This piece closes the underside of a robot vacuum's bumper and lets the bumper float on the chassis. From any frontal knock it must give way and return to centre.

Datum: body centre on the floor, front −y, angles from the front.

- Bumper: lower edge at z 24, outer radius 161.2; eight ribs with 1.75 mm holes at radius 156.7, at ±13.5, 37, 57 and 86°. Its ends stand at y 16 at z 22 and slant forward 0.365 mm per mm of height; the chassis rim begins behind them at y 23.
- Chassis posts: 5 mm, at (±73, −122) and (±148, 4), rising from pads at z 14.9 to 10 mm flanges at z 21.2.
- Motion: 4 mm straight back; 2.8 mm to each side with 1.9 mm back.
- Two springs, inside diameter 5.3, at x ±57.5, z 21.5, from chassis seats at y −118 to y −138; up to 2 N each, pushing forward.
- Clear the wheel wells (to x ±140.5), sensor housings (x ±140.5 to 150.1, y −36 to −14), front sensor shafts (to x ±48.7, radius 146.2) and side brush gearboxes (to radius 149.6, at ±47°).
- Impact: 2.5 kg at 0.29 m/s. 60,000 a year.

The motion sets the shape. Each post runs in a diamond slot whose corners are the four end positions. The springs push the bumper forward until each post sits in the slot's rear corner, and the sloping sides of that corner bring it back to centre.

Collars 1.8 mm thick round the slots rise from z 15 to 21. Between pads and flanges that leaves 0.3 mm of play, enough to slide without rattling far. The side slots open toward the wheel wells, where a closed collar would hit the wall.

ABS is tough enough for knocks and suits a moulding that opens vertically. The floor is 2 mm thick, and the outer skin continues the bumper's curve down to z 15. Eight hollow bosses take the screws from below and sink their heads, so nothing catches on a sill. Upright walls at y −138 seat the springs, and 4 mm lugs hold them in line. The inner edge is cut back round the sensor housings.

CAD program (FreeCAD, mm):

```python
"""Bumper retainer."""

import math
import FreeCAD as App
import Part
from FreeCAD import Vector

SIDES = (1, -1)  # left, right
WALL = 2
DRAFT = 0.6
COVE = WALL / 2
FAR = 200  # beyond the body
CLEAR_22 = 2.5
SEAM = 22  # level at which the place of the bumper's slanted ends is given
BUMPER_END_Y = 16
END_SLANT = 0.365
BUMPER_R = 161.1
BUMPER_TRAVEL = 4
BUMPER_FLOAT = (2.8, 1.9)  # across and back, under a knock from the side
RETAINER_Z = 15
BUMPER_Z = 24
RIB_ANGLES = (13.5, 37, 57, 86)
RIB_SCREW_R = 156.7
GUIDES = [(s * x, y) for x, y in ((73, -122), (148, 4)) for s in SIDES]
GUIDE_D, GUIDE_TOP = 5, 21.2
BUMPER_SPRING_X, BUMPER_SPRING_Z, BUMPER_SPRING_Y = 57.5, 21.5, (-138, -118)
SPRING_LUG_T, SPRING_LUG_L, SPRING_LUG_Z = 1.6, 4, (BUMPER_SPRING_Z - 2.4, BUMPER_SPRING_Z + 2.4)
WELL_X = (105, 138.5)

UP = Vector(0, 0, 1)


def poly(points):
    """Closed wire through the points."""
    return Part.makePolygon(points + points[:1])


def rect(x0, x1, y0, y1, z):
    return poly([Vector(x0, y0, z), Vector(x1, y0, z), Vector(x1, y1, z), Vector(x0, y1, z)])


def both(*shapes):
    """The shapes and their mirror images across the centre plane."""
    return list(shapes) + [s.mirror(Vector(), Vector(1, 0, 0)) for s in shapes]


def inset(start, end, draft):
    """How far a drafted flank leans in between two levels."""
    return (end - start) * math.tan(math.radians(draft))


def block(x0, x1, y0, y1, start, end, draft=DRAFT):
    """A box from one level to another; it narrows toward the end by the draft."""
    i = inset(start, end, draft)
    return Part.makeLoft([rect(x0, x1, y0, y1, start), rect(x0 + i, x1 - i, y0 + i, y1 - i, end)], True, True)


def peg(d, start, end, draft=DRAFT):
    """A round peg at the front, on the circle of the rib screws."""
    return Part.makeCone(d / 2, d / 2 - inset(start, end, draft), end - start, Vector(0, -RIB_SCREW_R, start))


def straight(points, start, end):
    face = Part.Face(poly([Vector(x, y, start) for x, y in points]))
    return face.extrude(Vector(0, 0, end - start))


def lathe(*profile):
    """Revolves (radius, z) points about the upright axis."""
    return Part.Face(poly([Vector(0, r, z) for r, z in profile])).revolve(Vector(), UP, 360)


def behind_gap(y):
    """All that lies behind the bumper's slanted ends."""
    side = [(y + SEAM * END_SLANT, 0), (FAR, 0), (FAR, 90), (y - (90 - SEAM) * END_SLANT, 90)]
    return Part.Face(poly([Vector(-FAR, b, z) for b, z in side])).extrude(Vector(2 * FAR, 0, 0))


def spring_lugs(y):
    """They reach from a seat into the bumper's springs."""
    z0, z1 = SPRING_LUG_Z
    return both(Part.makeBox(SPRING_LUG_T, SPRING_LUG_L + 1, z1 - z0, Vector(BUMPER_SPRING_X - SPRING_LUG_T / 2, y - 1, z0)))


def rib_marks(shape):
    """A shape made at the front, repeated at each of the bumper's screw ribs."""
    return [shape.rotated(Vector(), UP, s * a) for a in RIB_ANGLES for s in SIDES]


def slot_outline(r, z):
    """A diamond grown by r, with round corners."""
    across, back = BUMPER_FLOAT
    points = [Vector(0, 0, z), Vector(across, -back, z), Vector(0, -BUMPER_TRAVEL, z), Vector(-across, -back, z)]
    normals = [(b - a).cross(Vector(0, 0, -1)).normalize() for a, b in zip(points, points[1:] + points[:1])]
    edges = []
    for i, p in enumerate(points):
        n0, n1 = normals[i - 1], normals[i]
        middle = (n0 + n1).normalize()
        edges.append(Part.Arc(p + n0 * r, p + middle * r, p + n1 * r).toShape())
        edges.append(Part.LineSegment(p + n1 * r, points[(i + 1) % 4] + n1 * r).toShape())
    return Part.Wire(edges)


def guide_slots(wall, start, end, draft=DRAFT):
    """Diamonds round the posts: the springs centre the bumper in their rear corners, and a knock from the front or side moves it toward one of the other three."""
    r = GUIDE_D / 2 + wall
    slot = Part.makeLoft([slot_outline(r, start), slot_outline(r - inset(start, end, draft), end)], True, True)
    return [slot.translated(Vector(x, y, 0)) for x, y in GUIDES]


def make_bumper_retainer():
    skin = [(159.8, RETAINER_Z), (160.6, 17.5), (BUMPER_R + 0.1, BUMPER_Z)]
    top = RETAINER_Z + WALL
    p = lathe((153.5, RETAINER_Z), *skin, (BUMPER_R - 1.9, BUMPER_Z), (158.6, top), (153.5, top))
    corner = [e for e in p.Edges if isinstance(e.Curve, Part.Circle) and abs(e.Curve.Radius - 158.6) < 0.01]
    p = p.makeFillet(COVE, corner)
    p = p.fuse(rib_marks(peg(7.6, top, BUMPER_Z)))
    p = p.common(lathe((0, RETAINER_Z), *skin, (0, BUMPER_Z)))
    p = p.cut(behind_gap(BUMPER_END_Y)).removeSplitter()
    p = p.cut(both(straight([(130, -65.5), (141, -65.5), (143.7, -63.2), (143.7, -41), (150.5, -41), (153.3, -38.5), (153.3, -15.5), (130, -15.5)], RETAINER_Z, top)))  # clears wheel wells and cliff sensors
    p = p.fuse(both(
        straight([(52.5, -146), (72, -138), (92, -125), (80, -123), (66, -123), (63, -134), (52.5, -134)], RETAINER_Z, top),
        straight([(145, -4), (154.5, -9), (154.5, 12), (145, 5)], RETAINER_Z, top),
    )).removeSplitter()
    p = p.fuse(guide_slots(1.8, RETAINER_Z, GUIDE_TOP - 0.2)).removeSplitter()
    p = p.cut(guide_slots(0, RETAINER_Z, GUIDE_TOP, -DRAFT))
    p = p.cut(both(block(130, WELL_X[1] + WALL + BUMPER_FLOAT[0] + 0.3, -12, 16, RETAINER_Z, GUIDE_TOP, -DRAFT)))  # the side slots open toward the wheel wells
    x, y = BUMPER_SPRING_X, BUMPER_SPRING_Y[0]
    p = p.fuse(both(block(x - 4, x + 4, y - 2.6, y, top, BUMPER_SPRING_Z + 4.5))).removeSplitter()
    p = p.cut(both(Part.makeBox(3, 6.1, WALL + 0.8, Vector(x - 1.5, y - 0.1, RETAINER_Z))))
    p = p.fuse(spring_lugs(y)).removeSplitter()
    p = p.cut(rib_marks(peg(4.7, RETAINER_Z, BUMPER_Z - 1.6)))
    p = p.cut(rib_marks(Part.makeCylinder(CLEAR_22 / 2, BUMPER_Z - RETAINER_Z, Vector(0, -RIB_SCREW_R, RETAINER_Z))))
    return p.removeSplitter()


result = make_bumper_retainer()
Part.show(result)
```
